Two of these carry a track idler's fixed shaft between them and let it move fore and aft in the side frame. From the shaft's axis: guide rails lie above and below, 98 mm apart and centred on it; a yoke's flat face lies 262 mm behind, with two M8 screws 14 mm above and below the centre line. The space between the idler's hub and the frame's wall is 27 mm wide. The shaft's end is 30.05 mm and is pressed in, and a floating face seal of 62 mm diameter needs a fixed seat, 10.5 mm deep, facing the hub. Springs and chain load each block with up to 32 kN along its length. Mud reaches the rails; 1,200 are needed a year.

One flat piece can be shaft seat, slide and push rod at once. I cut it by laser from 25 mm S355, which leaves 1 mm on each side in the 27 mm gap.

The head is 96 mm high, with 1 mm of play to each rail, and reaches 45 mm ahead of the shaft and 85 mm behind, so that it does not tilt and jam. Behind it the plate narrows to an arm 48 mm high, which runs on to the yoke. The arm sees 32,000 / (48 × 25) = 27 MPa, plus about 34 MPa of bending, as the shaft's seat lies 5.25 mm off its mid-plane.

The seal's cup, the 30 mm shaft seat and the end face are milled in one set-up, which keeps the seal true to the shaft. Behind the cup 14.5 mm of seat remains, and bears 32,000 / (30 × 14.5) = 74 MPa. Two M8 threads, 16 mm deep, take the yoke's screws; the thrust itself goes through the faces.

The model, in build123d:

```python
"""Slide block. Z points to the frame's wall; the other side is the collar for the idler's face seal."""

import math
from build123d import *

IDLER_Z = 285
FRAME_HALF = 100
FRAME_TOP = 362
WALL = 8
INSIDE, CEILING = FRAME_HALF - WALL, FRAME_TOP - WALL
FLOOR_TOP = 2 * IDLER_Z - CEILING
GUIDE_H = 20
GUIDE_PLAY = 1
STUB_D = 30
CUP_D = 62
SEAL_HALF_L = 11
COLLAR_GAP = 1
CUP_DEPTH = SEAL_HALF_L - COLLAR_GAP / 2
ROLLER_HALF, ROLLER_PLAY = 69, 0.2  # of the track's bottom rollers, whose collars have the same seal cup as this block
ROLLER_END = INSIDE - ROLLER_PLAY
COLLAR_T = ROLLER_END - ROLLER_HALF - COLLAR_GAP
BLOCK_T = 25
BLOCK_AHEAD = 45
BLOCK_BEHIND = 85
BLOCK_CORNER = 6
ARM_H = 48
BLOCK_H = CEILING - FLOOR_TOP - 2 * (GUIDE_H + GUIDE_PLAY)
YOKE_SCREW_D = 8
YOKE_SCREW_AT = 14
ARM_L, ARM_THREAD_L, ARM_DRILL_D, ARM_DRILL_L = 262, 16, 6.8, 21


def section(points, rounds=(), plane=Plane.XZ):
    """A sketch through points; rounds: (corner's index, radius). On XZ it is the half section (radius, z) of a round piece."""
    with BuildSketch() as sketch:
        with BuildLine():
            Polyline(*points, close=True)
        make_face()
        for k, radius in rounds:
            fillet(sketch.vertices().sort_by_distance((*points[k], 0))[0], radius)
    return plane * sketch.sketch


def both_ends(half):
    """A half section that is the same on both sides of z = 0."""
    return half + [(r, -z) for r, z in reversed(half)]


def drilled(*steps):
    """A hole as a tool body from z = 0 down: steps of (diameter, depth), ending in the drill's point."""
    points, top = [(0, 0)], 0
    for d, depth in steps:
        points += [(d / 2, -top), (d / 2, -depth)]
        top = depth
    with BuildPart() as hole:
        revolve(section(points + [(0, -top - steps[-1][0] / 2 / math.tan(math.radians(70)))]), Axis.Z)
    return hole.part


COLLAR_INSIDE = [(CUP_D / 2 + 1, 0), (CUP_D / 2, 1), (CUP_D / 2, CUP_DEPTH), (STUB_D / 2 + 0.6, CUP_DEPTH), (STUB_D / 2, CUP_DEPTH + 0.6), (STUB_D / 2, COLLAR_T - 0.6), (STUB_D / 2 + 0.6, COLLAR_T)]

hole, top, inner = drilled((YOKE_SCREW_D, ARM_THREAD_L), (ARM_DRILL_D, ARM_DRILL_L)), BLOCK_H / 2, -BLOCK_T / 2
upper = [(-BLOCK_AHEAD, top - BLOCK_CORNER), (BLOCK_CORNER - BLOCK_AHEAD, top), (BLOCK_BEHIND, top), (BLOCK_BEHIND + top - ARM_H / 2, ARM_H / 2), (ARM_L, ARM_H / 2)]
with BuildPart() as block:
    extrude(section(both_ends(upper), plane=Plane.XY), BLOCK_T / 2, both=True)
    revolve(section([(0, inner), *((r, inner + z) for r, z in COLLAR_INSIDE[:5]), (STUB_D / 2, -inner), (0, -inner)]), Axis.Z, mode=Mode.SUBTRACT)
    with Locations([Pos(ARM_L, side * YOKE_SCREW_AT, 0) * Rot(0, 90, 0) for side in (-1, 1)]):
        add(hole, mode=Mode.SUBTRACT)

result = block.part
```
